We need the body of a pneumatic swivel unit, 1,500 a year. Datum: mid-length, mid-width, underside.

Two 24.5 mm pistons run lengthwise in 25 mm bores, 127 mm long, at y ±22.5, z 23. Their rubber lip rings are 25.5 mm free. The leading one on each piston passes mid-length once, at assembly; in service they all stay over 15 mm from it. Between them turns a pinion, 30 mm over its teeth from z 12.5 to 33.5, with a head from z 37.3, 47.6 mm across at its foot and 50 mm at the top. Its bearings are 58 mm across, resting at z 38.5, and 37 mm, pushed up to z 9. They pass 2,250 N either way with 64 N m.

End covers take four M5 screws each, at y ±31.3, z 5.5 and 40.5, and two 3 mm dowels each, at y ±15, z 40.5. Air at 6.5 bar arrives at the +x end, where the port cover feeds each bore directly. It must also reach the other, the stop end, and change sides on the way: from a hole in the cover at y −5, z 6 to the bore at y 22.5, and from one at y 5, z 13 to the bore at y −22.5. The machine has two M8 fixings at x ±43 with 12 mm centring sleeves. Round 4 mm switches sit beside each piston. Expect coolant.

Switch slots and lengthwise air channels have the same section from end to end, so an extruded 6063-T6 profile carries them: four 4.2 mm slots with 3.4 mm mouths and two 3.2 mm channels. It is sawn, machined on five sides and hard anodised, which gives the pistons a hard bore.

The slots lie 17.8 mm from the piston axes. That leaves 17.8 − 12.5 − 2.1 = 3.2 mm of wall beside the plain bore.

The 31 mm pinion pocket breaks into both bores. Its edge would cut the lips, so each bore is relieved to 26 mm there, with 14 degree ramps ending 14.5 mm from mid-length. The recess under the head starts at z 37, only 1 mm above these reliefs.

Each bearing seat has an O-ring groove. Two holes from below, 3 mm wide at their upper ends, let the upper bearing be pushed out. Hard anodising closes a hole by 0.025 mm, so the sleeve seats are cut to 12.025 mm, the bearing seats to 37.035 and 58.025 mm and the dowel holes to 3.005 mm. Without this allowance the lower seat would close from 37.01 to 36.985 mm and grip a bearing that must slide in.

CAD program (build123d, mm):

```python
"""Housing."""

import math
from build123d import *

BODY_L, BODY_W, BODY_H = 127, 80, 46
COVER_INSET = 0.2
COVER_W = BODY_W - 2 * COVER_INSET
AXIS_Z = BODY_H / 2
LEAN, LEAN_FROM, CORNER_R = 20, 9, 3  # the front leans in above and below its band
BAND_BEVEL = 1.1  # the band's edges lean likewise
REAR_CHAMFER = 2  # the rear side is square, as a mounting face
SLOT_Y, SLOT_Z, SLOT_D, SLOT_MOUTH, SLOT_LIP_R = 37.7, 9.2, 4.2, 3.4, 0.4  # C-slots for 4 mm round magnetic switches
BORE_D, BORE_Y = 25, 22.5  # piston bores
LEAD_IN = 0.5
EDGE = 0.2
PITCH = {3: 0.5, 4: 0.7, 5: 0.8, 8: 1.25, 12: 1, 16: 1, 18: 1, 20: 0.75}  # M12 and above are fine threads
DRILL_POINT, JIG_POINT = 140, 118
HARD_COAT = 0.025  # half of the hard anodising grows outward, so it closes a hole by its thickness
MOUNT_X, MOUNT_M = 43, 8  # M8 through; an M6 bolt passes
MOUNT_SEAT_D, MOUNT_SEAT_H = 12 + HARD_COAT, 3.5  # 12 H7 once coated, for 12 mm centring sleeves
MOUNT_STEP_D, MOUNT_STEP_H = 11, 6.4  # DIN 974-1 counterbore for an M6 cap screw
OPTION_X, OPTION_Y, OPTION_M, OPTION_THREAD, OPTION_DRILL = 28, 22.3, 4, 6, 8  # for the feed-through options
SIDE_X, SIDE_M, SIDE_THREAD, SIDE_DRILL = 38, 5, 8, 10.5  # side mounting threads
SCREW_Y = 31.3
SCREW_Z = 17.5
SCREW_M = 5
SCREW_THREAD = 12
SCREW_DRILL = 14.5
DOWEL_Y = 15
DOWEL_D = 3
DOWEL_IN = 5
DOWEL_PRESS = 0.02
DOWEL_ROOM = 1
DOWEL_DRILL_D = 2.8
UPPER_D, UPPER_Z = 58, 38.5  # seat of the upper outer ring, once coated
UPPER_SEAT_D = UPPER_D + HARD_COAT
HEAD_ROOM_D, HEAD_ROOM_Z = 50, 37
POCKET_D, POCKET_CONE = 31, 1.5  # room for the teeth
CLEAR_D, CLEAR_X, RAMP_ANGLE = 26, 12.5, 14  # each bore is relieved where the pocket breaks in, so the seals' lips pass that edge and close on a ramp
LOWER_D, LOWER_Z, LOWER_PLAY = 37, 9, 0.01  # seat of the 71805 bearing, 25 x 37 x 7, which must slide in: H7 once coated; the O-ring keeps the bearing from creeping
LOWER_SEAT_D = LOWER_D + LOWER_PLAY + HARD_COAT
UPPER_GROOVE_Z, LOWER_GROOVE_Z = 43.5, 4.5
GROOVE_W = 2
GROOVE_H = 1.2
EJECT_X, EJECT_M, EJECT_THREAD, EJECT_DRILL, EJECT_D = 27.3, 5, 7, 33, 3  # plugged holes to push the upper ring out
INDEX_FROM, INDEX_H = 35, 0.5
CHANNEL_Y, CHANNEL_Z, CHANNEL_D = 23, 4.2, 3.2  # lengthwise air channels
FEED_D, FEED_ANGLE, FEED_L = 2.5, 45, 11  # from each channel up into its bore at the stop end
TRANSFER_Y, TRANSFER_D = 5, 3.6  # from the port cover across to the far channel, at 45 degrees
DIRECT_X, DIRECT_Y, DIRECT_M, DIRECT_THREAD, DIRECT_DRILL = 57, 16, 4, 6.5, 14.5  # plugged hose-free ports from the underside into the bores
DIRECT_SEAT_D = 7  # for a 5 x 1 O-ring
SMALL_CORD_H = 0.75
CROSS_ANGLE = {-1: 26, 1: 16}  # two slopes let the transfer holes pass each other
DOWN = (Align.CENTER, Align.CENTER, Align.MAX)
SIDES = (-1, 1)
BORES = [(s * BORE_Y, AXIS_Z) for s in SIDES]
CHANNELS = [(s * CHANNEL_Y, CHANNEL_Z) for s in SIDES]
SCREWS = [(s * SCREW_Y, AXIS_Z + t * SCREW_Z) for s in SIDES for t in SIDES]
DOWELS = [(s * DOWEL_Y, AXIS_Z + SCREW_Z) for s in SIDES]
DIRECTS = [(DIRECT_X, s * DIRECT_Y) for s in SIDES]
SLOTS = [(s, AXIS_Z + t * SLOT_Z) for s in SIDES for t in SIDES]
OPTIONS = [(s * OPTION_X, t * OPTION_Y) for s in SIDES for t in SIDES]
SIDE_HOLES = [(s * SIDE_X, AXIS_Z + t * SCREW_Z) for s in SIDES for t in SIDES]


def tan(degrees):
    return math.tan(math.radians(degrees))


def polar(r, degrees):
    return r * math.cos(math.radians(degrees)), r * math.sin(math.radians(degrees))


def facing(at, way):
    """The place of a hole's mouth, with z pointing out of the metal."""
    return Plane(at, z_dir=way).location


def point_height(d, point=DRILL_POINT):
    return d / 2 / tan(point / 2)


def half_section(points):
    """Half the section of a round piece, from (diameter, z); a third number is the radius of the arc that ends there."""
    with BuildSketch(Plane.XZ) as sketch:
        with BuildLine():
            for a, b in zip(points, points[1:] + points[:1]):
                ends = (a[0] / 2, a[1]), (b[0] / 2, b[1])
                RadiusArc(*ends, b[2]) if len(b) > 2 else Line(*ends)
        make_face()
    return sketch.sketch


def drilled(d, depth, point=DRILL_POINT):
    Cylinder(d / 2, depth, align=DOWN, mode=Mode.SUBTRACT)
    with Locations((0, 0, -depth)):
        Cone(0, d / 2, point_height(d, point), align=DOWN, mode=Mode.SUBTRACT)


def seat(d, depth, lead_in=EDGE):
    Cylinder(d / 2, depth, align=DOWN, mode=Mode.SUBTRACT)
    Cone(d / 2, d / 2 + lead_in, lead_in, align=DOWN, mode=Mode.SUBTRACT)


def tapped(size, thread, drill, point=DRILL_POINT):
    seat(size, thread)
    drilled(size - PITCH[size], drill, point)


def reamed(d, depth):
    seat(d, depth)
    drilled(DOWEL_DRILL_D, depth + DOWEL_ROOM)


def body_outline():
    """The outline of the body across its length, before the slots."""
    front, rear, c = -BODY_W / 2, BODY_W / 2, REAR_CHAMFER
    corner = front + (AXIS_Z - LEAN_FROM) * tan(LEAN)
    with BuildSketch() as sketch:
        Polygon((front, AXIS_Z - LEAN_FROM), (corner, 0), (rear - c, 0), (rear, c), (rear, BODY_H - c), (rear - c, BODY_H),
                (corner, BODY_H), (front, AXIS_Z + LEAN_FROM), align=None)
        fillet([v for v in sketch.vertices() if abs(v.X - corner) < 0.01], CORNER_R)
    return sketch.sketch


def housing_outline():
    with BuildSketch() as sketch:
        add(body_outline())
        for side, z in SLOTS:
            with Locations((side * SLOT_Y, z)):
                Circle(SLOT_D / 2, mode=Mode.SUBTRACT)
            with Locations((side * BODY_W / 2, z)):
                Rectangle(BODY_W - 2 * SLOT_Y, SLOT_MOUTH, mode=Mode.SUBTRACT)
        front, band, bevel = -BODY_W / 2, SLOT_Z - SLOT_MOUTH / 2, BAND_BEVEL * tan(LEAN)
        for s in SIDES:
            Polygon(*[(front, AXIS_Z + s * band), (front, AXIS_Z + s * (band - BAND_BEVEL)), (front + bevel, AXIS_Z + s * band)][::s], align=None, mode=Mode.SUBTRACT)
        lips = lambda z: [v for v in sketch.vertices() if abs(v.X) > SLOT_Y + SLOT_MOUTH / 2 - SLOT_LIP_R and abs(abs(v.Y - AXIS_Z) - z) < 0.01]
        fillet(lips(band) + [v for v in lips(band + SLOT_MOUTH) if v.X > 0], SLOT_LIP_R)
        fillet([v for v in lips(band + SLOT_MOUTH) if v.X < 0], EDGE)
    return sketch.sketch


def feed_way():
    x, z = polar(1, FEED_ANGLE)
    return Vector(x, 0, z)


def on_cross(side, y):
    """Where the port cover's sloping air drilling lies, y from the middle; a transfer hole starts level with it."""
    return side * y, AXIS_Z - (COVER_W / 2 - y) * tan(CROSS_ANGLE[side])


def transfer(side):
    """The mouth of a transfer hole in the housing's end, and its run to the channel on the other side."""
    mouth = Vector(BODY_L / 2, *on_cross(side, TRANSFER_Y))
    return mouth, Vector(BODY_L / 2 - TRANSFER_Y - CHANNEL_Y, -side * CHANNEL_Y, CHANNEL_Z) - mouth


with BuildPart() as housing:
    with BuildSketch(Plane.YZ):
        add(housing_outline())
        with Locations(*CHANNELS):
            Circle(CHANNEL_D / 2, mode=Mode.SUBTRACT)
    extrude(amount=BODY_L / 2, both=True)
    for end in SIDES:
        with Locations(*[facing((end * BODY_L / 2, y, z), (end, 0, 0)) for y, z in BORES]):
            seat(BORE_D, BODY_L / 2, LEAD_IN)
        with Locations(*[facing((end * BODY_L / 2, y, z), (end, 0, 0)) for y, z in SCREWS]):
            tapped(SCREW_M, SCREW_THREAD, SCREW_DRILL)
        with Locations(*[facing((end * BODY_L / 2, y, z), (end, 0, 0)) for y, z in DOWELS]):
            reamed(DOWEL_D - DOWEL_PRESS + HARD_COAT, DOWEL_IN)
    # relief in each bore, with a ramp at both ends
    ramp = CLEAR_X + (CLEAR_D - BORE_D) / 2 / tan(RAMP_ANGLE)
    relief = half_section([(0, -ramp), (BORE_D, -ramp), (CLEAR_D, -CLEAR_X), (CLEAR_D, CLEAR_X), (BORE_D, ramp), (0, ramp)])
    for y, z in BORES:
        revolve(facing((0, y, z), (1, 0, 0)) * relief, Axis((0, y, z), (1, 0, 0)), mode=Mode.SUBTRACT)
    with Locations(*[facing((x, y, 0), (0, 0, -1)) for x, y in DIRECTS]):
        Hole(DIRECT_SEAT_D / 2, SMALL_CORD_H)
        tapped(DIRECT_M, DIRECT_THREAD, DIRECT_DRILL)
    with Locations(*[facing(Vector(-BODY_L / 2, y, z) - feed_way() * FEED_D, -feed_way()) for y, z in CHANNELS]):
        drilled(FEED_D, FEED_L + FEED_D, JIG_POINT)
    for mouth, run in map(transfer, SIDES):
        with Locations(facing(mouth - run.normalized() * TRANSFER_D, -run)):
            drilled(TRANSFER_D, run.length + TRANSFER_D, JIG_POINT)
    # the pinion's room, with a seat and an O-ring groove for each bearing
    revolve(half_section([(0, 0), (LOWER_SEAT_D + 2 * LEAD_IN, 0), (LOWER_SEAT_D, LEAD_IN), (LOWER_SEAT_D, LOWER_Z), (POCKET_D + 2 * POCKET_CONE, LOWER_Z),
                          (POCKET_D, LOWER_Z + POCKET_CONE), (POCKET_D, HEAD_ROOM_Z), (HEAD_ROOM_D, HEAD_ROOM_Z), (HEAD_ROOM_D, UPPER_Z),
                          (UPPER_SEAT_D, UPPER_Z), (UPPER_SEAT_D, BODY_H - EDGE), (UPPER_SEAT_D + 2 * EDGE, BODY_H), (0, BODY_H)]), Axis.Z, mode=Mode.SUBTRACT)
    for d, z in ((UPPER_D, UPPER_GROOVE_Z), (LOWER_D, LOWER_GROOVE_Z)):
        with Locations((0, 0, z)):
            Cylinder(d / 2 + GROOVE_H, GROOVE_W, mode=Mode.SUBTRACT)
    with Locations(*[facing((s * EJECT_X, 0, 0), (0, 0, -1)) for s in SIDES]):
        tapped(EJECT_M, EJECT_THREAD, EJECT_DRILL)
        drilled(EJECT_D, UPPER_Z + 1)
    with Locations(*[facing((s * MOUNT_X, 0, z), (0, 0, way)) for s in SIDES for z, way in ((0, -1), (BODY_H, 1))]):
        seat(MOUNT_SEAT_D, MOUNT_SEAT_H)
        seat(MOUNT_STEP_D, MOUNT_STEP_H)
        seat(MOUNT_M, AXIS_Z)
    with Locations(*[(x, y, BODY_H) for x, y in OPTIONS]):
        tapped(OPTION_M, OPTION_THREAD, OPTION_DRILL)
    with Locations(*[facing((x, BODY_W / 2, z), (0, 1, 0)) for x, z in SIDE_HOLES]):
        tapped(SIDE_M, SIDE_THREAD, SIDE_DRILL)
    # index mark
    with BuildSketch(Plane.XZ.offset(-INDEX_FROM)):
        Polygon((-INDEX_H, BODY_H), (0, BODY_H - INDEX_H), (INDEX_H, BODY_H), align=None)
    extrude(amount=INDEX_FROM - BODY_W / 2, mode=Mode.SUBTRACT)
    with Locations((0, INDEX_FROM, BODY_H)):
        Cone(0, INDEX_H, INDEX_H, align=DOWN, mode=Mode.SUBTRACT)

result = housing.part
```
